- Where: between the swivelling column of a pallet truck's tiller and the fork-shaped yoke in which its arm hinges.
- Datum: column axis, at the column's top face; y to the rear.
- Below: the column's head, 46 in diameter, with four M6 threads on a 24 mm square and a 16 mm bore for leads.
- Above: two upright cheeks, 7.9 thick, with outer faces at x ±26.5 and feet from y -8 to 32.
- The leads pass up the middle through a grommet for a 14 hole.
- Plastic covers leave x ±32.
- Worst load: 500 N on the grip, about 540 above the joint, in any direction; with the arm lowered, it twists the joint with 245 N m.
- Dry indoor air; one on each of 300 trucks a year.

The joint has to carry 500 N x 0.54 m = 270 N m over a column head only 46 across. A diagonal pull puts about 4 kN on one M6 screw, which it can bear. The twist is too much for the screws: 245 N m exceeds the roughly 90 that four of them hold by friction, so with screws alone the joint would slip in its clearance. Two hardened 6 mm dowels, 20 long, at x 0, y ±16, stop that. The laser leaves their holes out; they are drilled and reamed through the plate and 12 deep into the column's head with the welded yoke screwed on, so yoke and column stay a pair. The column's designer is asked for the two holes in the head, which leave 4 mm of wall outside them. The dowels can take the whole twist: 245 N m / 32 mm = 7.7 kN each, which presses on the plate's holes with 160 N/mm², against a yield point of 235.

A flat plate does the job: 7.94 mm S235, laser-cut, the same thickness as the cheeks, so that the welds heat both alike. It is 53 wide, flush with the cheeks' outer faces. It runs from y -25, just ahead of the column's head, to y 34, so that the cheeks stand on it over their whole length.

The four 6.6 holes keep the column's pattern. Their 10 mm screw heads clear the cheeks by 1.6 mm, so a hex key reaches them from above. A fillet weld inside would foul the rear heads, so the cheeks are welded from outside, into a bevel along their feet. The middle hole is 14, for the grommet. The corners are rounded, R4 in front and R2 behind.

CAD program (build123d, mm):

```python
"""Yoke base."""

from build123d import *

T8 = 7.94
SIDES = (1, -1)  # right, left
PASS = {3: 3.4, 4: 4.5, 5: 5.5, 6: 6.6, 8: 9, 10: 11}  # clearance holes
LIDAR_TOP = 1800
YOKE_HALF = 26.5
YOKE_SCREWS = 24
YOKE_WAY_D = 14
DOWEL_D = 6
DOWEL_Y = 16


def grid_of(across, along, centre=(0, 0)):
    return [(centre[0] + i * across / 2, centre[1] + j * along / 2) for i in SIDES for j in SIDES]


def mirrored(half):
    """A symmetric outline from one half."""
    return [*half, *[(-p[0], *p[1:]) for p in reversed(half)]]


def outline(points, plane=Plane.XY):
    """A polygon; a third number rounds that corner."""
    with BuildSketch(plane) as sketch:
        Polygon(*[p[:2] for p in points], align=None)
        for p in points:
            if len(p) > 2:
                fillet(sketch.vertices().sort_by_distance((p[0], p[1], 0))[0], p[2])
    return sketch.sketch.face()


def holes(plane, spots, diameter, depth=None):
    """Holes into the piece being built: right through, or so deep under the plane."""
    with Locations(plane), Locations(*spots):
        if depth:
            Cylinder(diameter / 2, depth, align=(Align.CENTER, Align.CENTER, Align.MAX), mode=Mode.SUBTRACT)
        else:
            Hole(diameter / 2, LIDAR_TOP)


with BuildPart() as base:
    with BuildSketch():
        add(outline(mirrored([(YOKE_HALF, -25, 4), (YOKE_HALF, 34, 2)])))
    extrude(amount=T8)
    holes(Plane.XY, grid_of(YOKE_SCREWS, YOKE_SCREWS), PASS[6])
    holes(Plane.XY, [(0, 0)], YOKE_WAY_D)
    holes(Plane.XY, [(0, s * DOWEL_Y) for s in SIDES], DOWEL_D)  # dowels take the twist; not laser-cut, but reamed together with the column's head after welding

result = base.part
```
